- One of the lifting rotors of a 111 g toy quadcopter; turns clockwise seen from above.
- Lift: 0.27 N in hover at about 4,600 rpm, 0.45 N at about 5,900 rpm, for no more than 5 mN·m.
- Datum: top face of the adapter that carries it, z 0. The adapter is a hexagon, 3.6 mm across flats, down to a shoulder at z −5.3.
- Screw: 1.7 × 5 mm, head 3.2 mm across, from above; 4 mm of it must reach the adapter.
- The next rotor's axis is 160 mm away, in the same plane. That rotor turns the other way, and its mirrored propeller fits the same adapter.
- A motor housing stands below, its top at z −7.3, from 4 to 22 mm off the axis.
- Hits walls, furniture and fingers. The user replaces it.
- 200,000 a year.

A blade that strikes walls and fingers should bend and spring back, so it is moulded in polypropylene, with edges rounded by 0.25 mm and corners at the tips rounded by 3 mm.

A large disc needs the least power. At 135 mm it leaves 25 mm to the next one. The blade is 17 mm wide near the root and 11 mm at the tip. Its pitch falls from about 14° at the root to 8.5° at the tip, where the air meets it faster. The leading edge is straight; the trailing edge lies lower and still passes about 3 mm over the motor housing. Thickness falls from about 1.3 to 0.9 mm along the crest. Lift and torque are to be tested.

The hub has a sleeve 6 mm across and 5 mm long with a 3.7 mm hexagon inside, widened at the mouth. It stops 0.3 mm short of the adapter's shoulder, so the 1 mm floor is what the screw clamps. The head sits in a 3.6 mm recess.

Without a mark, nothing tells this propeller from the mirrored one, and a user who swaps them gets a rotor that pushes down and tips the quadcopter over. So the hub's top has a letter A beside the recess, 2 mm high and raised by 0.2 mm. The mirrored propeller's designer is asked for a B of the same size in the same place; a plain mirror image of this model would carry an A too. The instructions must show which rotors take which.

The model, in FreeCAD:

```python
"""Propeller CW. Here z 0 is the middle of the hub's thickness, 0.7 mm above the adapter's top face."""

import FreeCAD as App
import Part
from FreeCAD import Vector
from math import cos, exp, pi, radians, sin, tan

DRAFT = 1
PIN_DRAFT = 0.6
HEX_AF = 3.6
HEX_PLAY = 0.1
PROP_D = 135
HUB_T = 2
HUB_BLEND = (5, 15)
LEADING_Y, TIP_TRAILING_Y, ROOT_CORNER, TIP_R, CORNER_R = -4.2, 6.7, (14, 13.1), 3, 2
ROOT_CURVE = [(10, 9.3), (5, 6.4), (0, 5), (-5, 4.4), (-10, 4.2)]
PITCH_AT_AXIS, PITCH_AT_TIP, CAMBER, PITCH_LINE = 15.5, 8.5, 0.014, -3
BLADE_T_ROOT, BLADE_T_TIP, BLADE_T_EDGE, BLADE_EDGE_R, THICKEST_Y, THICK_SPREAD = 1.4, 0.9, 0.75, 0.25, 1.5, 5
SLEEVE_D, SLEEVE_L, HUB_FLOOR, HEAD_RECESS_D, HEAD_SEAT = 6, 5, 1, 3.6, 0.3
PROP_SCREW_D = 1.7
LETTER_Y, LETTER_RISE = 3.2, 0.2  # the letter's middle, between the recess and the hub's edge, and its height above the hub


def post(d, z0, z1, draft=DRAFT):
    """A round post or core pin, d across at z0, that widens by its draft toward z1."""
    h = abs(z1 - z0)
    base = Vector(0, 0, min(z0, z1))
    if not draft:
        return Part.makeCylinder(d / 2, h, base)
    radii = (d / 2, d / 2 + h * tan(radians(draft)))
    return Part.makeCone(*(radii if z1 > z0 else radii[::-1]), h, base)


def blade_point(x, y):
    """Height of the camber surface and thickness of a clockwise propeller."""
    r, across = abs(x) / (PROP_D / 2), y if x >= 0 else -y
    t = min(max((abs(x) - HUB_BLEND[0]) / (HUB_BLEND[1] - HUB_BLEND[0]), 0), 1)
    blend, mid_chord = t * t * (3 - 2 * t), (LEADING_Y + ROOT_CORNER[1] + (TIP_TRAILING_Y - ROOT_CORNER[1]) * r) / 2
    pitch = radians(PITCH_AT_AXIS + (PITCH_AT_TIP - PITCH_AT_AXIS) * r)
    drop = tan(pitch) * (across - PITCH_LINE) + CAMBER * ((across - mid_chord) ** 2 - (PITCH_LINE - mid_chord) ** 2)
    crest = BLADE_T_ROOT + (BLADE_T_TIP - BLADE_T_ROOT) * r
    thick = BLADE_T_EDGE + (crest - BLADE_T_EDGE) * exp(-((across - THICKEST_Y) / THICK_SPREAD) ** 2)
    return -blend * drop, HUB_T + blend * (thick - HUB_T)


def blade_curve(x, share, span):
    """The chordwise curve at x, a share of the thickness above the camber surface."""
    ys = [span * k / 6 for k in range(-6, 7)]
    curve = Part.BSplineCurve()
    curve.interpolate(Points=[Vector(x, y, z + share * t) for y in ys for z, t in [blade_point(x, y)]], Parameters=ys)
    return curve


BLADE_STATIONS = [2.5 * k for k in range(-29, 30)]


def left_of(v):
    """The unit vector square to v, on its left in plan."""
    return Vector(-v.y, v.x, 0).normalize()


def make_plan(z):
    """The propeller's outline at z, with its root corners rounded and its tips still sharp."""
    corner = Vector(*ROOT_CORNER, z)
    tip = Vector(PROP_D / 2, TIP_TRAILING_Y, z)
    curve = Part.BSplineCurve()
    curve.interpolate(
        Points=[corner] + [Vector(x, y, z) for x, y in ROOT_CURVE],
        InitialTangent=Vector(-0.7, -0.7, 0),
        FinalTangent=Vector(-1, 0, 0),
    )
    root = curve.toShape()

    # the corner's arc touches the trailing edge and the root curve: find where on the curve
    line_normal = left_of(corner - tip)
    low, high = curve.FirstParameter, curve.parameter(Vector(*ROOT_CURVE[0], z))
    for _ in range(60):
        u = (low + high) / 2
        centre = root.valueAt(u) + left_of(root.tangentAt(u)) * CORNER_R
        if (centre - corner).dot(line_normal) < CORNER_R:
            low = u
        else:
            high = u
    curve_normal = left_of(root.tangentAt(u))
    arc_start = centre - line_normal * CORNER_R
    arc_middle = centre - (line_normal + curve_normal).normalize() * CORNER_R
    arc_end = root.valueAt(u)

    half = Part.makePolygon([
        Vector(-ROOT_CURVE[-1][0], LEADING_Y, z),
        Vector(PROP_D / 2, LEADING_Y, z),
        tip,
        arc_start,
    ]).Edges
    half.append(Part.Arc(arc_start, arc_middle, arc_end).toShape())
    half.append(curve.toShape(u, curve.LastParameter))
    other_half = [e.rotated(Vector(0, 0, 0), Vector(0, 0, 1), 180) for e in half]
    return Part.Face(Part.Wire(half + other_half))


def hexagon(across_flats, z):
    r = across_flats / 2 / cos(pi / 6)
    points = [Vector(r * cos(k * pi / 3), r * sin(k * pi / 3), z) for k in range(6)]
    return Part.makePolygon(points + points[:1])


def make_propeller_cw():
    sections = []
    for x in BLADE_STATIONS:
        top, bottom = (blade_curve(x, share, ROOT_CORNER[1] + 1) for share in (0.5, -0.5))
        sections.append(Part.Wire([
            top.toShape(),
            Part.makeLine(top.EndPoint, bottom.EndPoint),
            bottom.toShape(),
            Part.makeLine(bottom.StartPoint, top.StartPoint),
        ]))
    blades = Part.makeLoft(sections, True, False, False, 8)

    plan = make_plan(-10).extrude(Vector(0, 0, 20))
    tip_edges = [e for e in plan.Edges if abs(e.CenterOfMass.x) > PROP_D / 4 and abs(e.CenterOfMass.z) < 1]
    plan = plan.makeFillet(TIP_R, tip_edges)
    propeller = blades.common(plan)
    broad_faces = sorted(propeller.Faces, key=lambda face: face.Area)[-2:]
    propeller = propeller.makeFillet(BLADE_EDGE_R, [edge for face in broad_faces for edge in face.Edges])

    socket_top = HEAD_SEAT - HUB_FLOOR
    propeller = propeller.fuse(post(SLEEVE_D, socket_top - SLEEVE_L, 0))
    socket = Part.makeLoft([
        hexagon(HEX_AF + HEX_PLAY, socket_top - SLEEVE_L),
        hexagon(HEX_AF + HEX_PLAY - 2 * SLEEVE_L * tan(radians(PIN_DRAFT)), socket_top),
    ], True, True)
    propeller = propeller.cut(socket)
    propeller = propeller.cut(post(HEX_AF, socket_top - SLEEVE_L + 0.7, socket_top - SLEEVE_L, 30))
    propeller = propeller.cut(post(HEAD_RECESS_D, HEAD_SEAT, HUB_T, 3))
    propeller = propeller.cut(post(PROP_SCREW_D + 0.2, socket_top, HEAD_SEAT, 0))

    # an A, rooted in the hub; the mirrored propeller needs a B
    outline = [(-1, -1), (-0.6, -1), (0, 0.5), (0.6, -1), (1, -1), (0.2, 1), (-0.2, 1), (-1, -1)]
    letter_h = HUB_T / 4 + LETTER_RISE
    legs = Part.Face(Part.makePolygon([Vector(x, LETTER_Y + y, HUB_T / 4) for x, y in outline]))
    bar = Part.makeBox(1, 0.4, letter_h, Vector(-0.5, LETTER_Y - 0.4 - 0.2, HUB_T / 4))
    letter = legs.extrude(Vector(0, 0, letter_h)).fuse(bar).removeSplitter()
    return propeller.fuse(letter)


result = make_propeller_cw()
Part.show(result)
```
